For the balancing cylinder of a robot arm we need a rod between piston and rod eye.

- Datum: centre of the rod eye; distances back along the rod, mm.
- Rod eye: end face at 95, thread M24 x 2, 36 deep.
- Piston: front face at 511, 26 bore to 523.5, then thread M24 x 2 to its back at 549.
- Gland: guide strip, two seals and a wiper for a 32 rod. They travel over most of the length.
- Oil at up to 295 bar fills the space between piston and gland. Behind the piston is air.
- The oil always pushes the piston away from the eye: 60 kN of pull, rising and falling with each move.
- A bellows covers the rod outside, but the air is damp.
- 1,500 rods a year.

The rod is only ever pulled, so it can't buckle, and its weakest place is the O-ring groove near the piston's thread. Oil gets in between shoulder and piston as far as the O-ring, so there it presses on the piston down to 26 mm across, not 32. That adds 29.5 x 273 = 8,000 N to the pull. The undercut next to the piston's thread is 21 mm across: 68,000 / 346 = 197 MPa. In the groove the oil also presses the O-ring against the back wall, which adds 29.5 x 178 = 5,300 N. The groove is 21.2 mm across: 73,000 / 353 = 207 MPa. As this load comes and goes, 42CrMo4 is chosen rather than a plain steel. In square corners the stress would be several times as high, and such a load would start cracks there. So the bottom corners of both undercuts have a radius of 1 mm, those of the O-ring groove 0.4 mm, and the corner between the 26 mm land and the piston's shoulder 0.5 mm. The piston's bore has a 0.8 mm chamfer at its mouth, which clears that last one. At the rod eye, the undercut's radius stands 0.2 mm into the mouth of the thread, so the eye's designer is asked for a countersink there, at least 24 mm across.

It is turned from both ends, 486 mm long overall. The 32 mm part is ground and chrome plated over its 416 mm, for the seals and against rust.

A shoulder at each end of that length meets the piston's face and the eye's, and so sets their distance. The piston's thread carries the pull, since the oil pushes the piston off its shoulder.

Ahead of that thread a 26 mm land centres the piston. A groove in it, 21.2 mm across and 4.15 mm wide, takes an O-ring; without this, oil would creep along the thread to the air side.

The model, in build123d:

```python
"""Piston rod."""

import math
from collections import namedtuple
from build123d import *

WAYS = {"+X": (1, 0, 0), "-X": (-1, 0, 0), "+Y": (0, 1, 0), "-Y": (0, -1, 0), "+Z": (0, 0, 1), "-Z": (0, 0, -1)}
Groove = namedtuple("Groove", "d start width rim corner", defaults=(0, 0))  # rim: the diameter at which its edges are broken; corner: the radius at its bottom
Turned = namedtuple("Turned", "start outside inside grooves recesses", defaults=((), (), ()))  # steps (diameter, end, chamfer) along Z


def point(axis, along, u=0, v=0):
    return {"X": (along, u, v), "Y": (u, along, v), "Z": (u, v, along)}[axis]


def oblong(u0, u1, v0, v1, *corner):
    return [(u0, v0, *corner), (u1, v0, *corner), (u1, v1, *corner), (u0, v1, *corner)]


EDGE_BREAK = 0.3
FIT = 0.04  # clearance of spigots and sliding seats, taken off the shaft
ROD_D = 32
ROD_EYE_REACH = 95
PISTON_BACK, PISTON_STEP, PISTON_FACE = -549, -523, -511  # from the rod eye
STEM_GROOVE = Groove(21.2, PISTON_STEP + 4, 4.15, corner=0.4)  # seals the piston's thread
PISTON_ROD = Turned(PISTON_BACK, [(24, PISTON_STEP, 1.5), (26 - FIT, PISTON_FACE, 0.5), (ROD_D, -ROD_EYE_REACH, 1), (24, -63, 1.5)],
                    grooves=[Groove(21, PISTON_STEP - 4.15, 4.15, corner=1), STEM_GROOVE, Groove(21, -ROD_EYE_REACH, 4.15, corner=1)])
SHOULDER_CORNER = 0.5  # radius at the foot of the piston's shoulder; the chamfer of the piston's bore clears it


def facing(way, at=(0, 0, 0), spin=0):
    """A place whose Z points along way."""
    return Location(Plane(at, (0, 1, 0) if way[1] == "X" else (1, 0, 0), WAYS[way])) * Rot(0, 0, spin)


def outline(points, axis="Z", level=0):
    """A sketch across axis; a point's third number is its corner radius."""
    corners = [Vector(point(axis, level, *p[:2])) for p in points]
    face = Face(Wire.make_polygon(corners))
    for corner, p in zip(corners, points):
        if len(p) > 2:
            face = face.fillet_2d(p[2], [face.vertices().sort_by_distance(corner)[0]])
    return face


def slab(axis, points, start, end, edge=0):
    """An outline extruded along axis, with its two rims rounded by edge."""
    solid = Solid.extrude(outline(points, axis, start), point(axis, end - start))
    rims = [e for e in solid.edges() if abs((e @ 0 - e @ 1).dot(Vector(point(axis, 1)))) < 1e-6]
    return solid.fillet(edge, rims) if edge else solid


def half_section(points):
    """A sketch of (radius, z), to revolve about Z."""
    return outline(points, "Y")


def spun(axis, points, centre=(0, 0), play=0):
    """A body of revolution about axis, from (radius, position along it); with play, the room that it turns in."""
    face = half_section(points)
    if play:
        face = Face(face.outer_wire().offset_2d(play, kind=Kind.INTERSECTION)).split(Plane.YZ)
    return facing("+" + axis, point(axis, 0, *centre)) * Solid.revolve(face, 360, Axis.Z)


def cut(*solids):
    add(list(solids), mode=Mode.SUBTRACT)


def drill(holes):
    """Cuts drilled and tapped holes, with the drill's point, from the piece in hand."""
    tools = []
    for h in holes:
        thread = [(h.tap / 2, -0.5), (h.tap / 2, h.tap_depth), (h.d / 2, h.tap_depth)] if h.tap else [(h.d / 2, -0.5)]
        tools.append(Plane(h.at, z_dir=h.way) * spun("Z", [(0, -0.5), *thread, (h.d / 2, h.depth), (0, h.depth + 0.3 * h.d)]))
    cut(*tools)


def stepped(start, steps, outward=1):
    """(radius, z) along a row of steps, with a chamfer on each edge that stands out; outward is -1 in a bore."""
    points = []
    for k, (d, end, *given) in enumerate(steps):
        for z, way, j in ((steps[k - 1][1] if k else start, 1, k - 1), (end, -1, k + 1)):
            rise = outward * (d - steps[j][0]) / 2 if 0 <= j < len(steps) else d
            edge = min(given[0] if given else 0.5, rise) if d and rise > 0.1 else 0
            points += [(d / 2 - outward * edge, z), (d / 2, z + way * edge)][::way]
    return [p for k, p in enumerate(points) if not k or math.dist(p, points[k - 1]) > 1e-6]


def contours(piece):
    """The outside and the inside of a turned piece, each from its start to its end."""
    end = piece.outside[-1][1]
    inside = [*piece.inside, *([] if piece.inside and piece.inside[-1][1] == end else [(0, end)])]
    return stepped(piece.start, piece.outside), stepped(piece.start, inside, -1)


def lathe_section(piece, lines=None):
    """The half section of a turned piece, with its grooves."""
    outside, inside = lines or contours(piece)
    face = half_section(outside + [p for p in inside[::-1] if p not in outside])
    for g in piece.grooves:
        face -= half_section(oblong(g.d / 2, 500, g.start, g.start + g.width, *([g.corner] if g.corner else [])))
        if g.rim:
            r, end = g.rim / 2, g.start + g.width
            face -= half_section([(r - EDGE_BREAK, g.start), (r, g.start - EDGE_BREAK), (r, end + EDGE_BREAK), (r - EDGE_BREAK, end)])
    for g in piece.recesses:
        face -= half_section(oblong(0, g.d / 2, g.start, g.start + g.width))
    return face


def keyway(k):
    """A pocket for a DIN 6885 A key, on +X of a shaft along Z."""
    return slab("X", oblong(-k.width / 2, k.width / 2, k.start, k.start + k.length, k.width / 2 - 0.01), k.floor, k.floor + 10)


piece = PISTON_ROD
outside, inside = contours(piece)
outside = [(*p, SHOULDER_CORNER) if p == ((26 - FIT) / 2, PISTON_FACE) else p for p in outside]
holes = ()
keyways = ()

with BuildPart() as part:
    revolve(lathe_section(piece, (outside, inside)), Axis.Z)
    if holes:
        drill(holes)
    for k in keyways:
        cut(keyway(k))

result = part.part
```
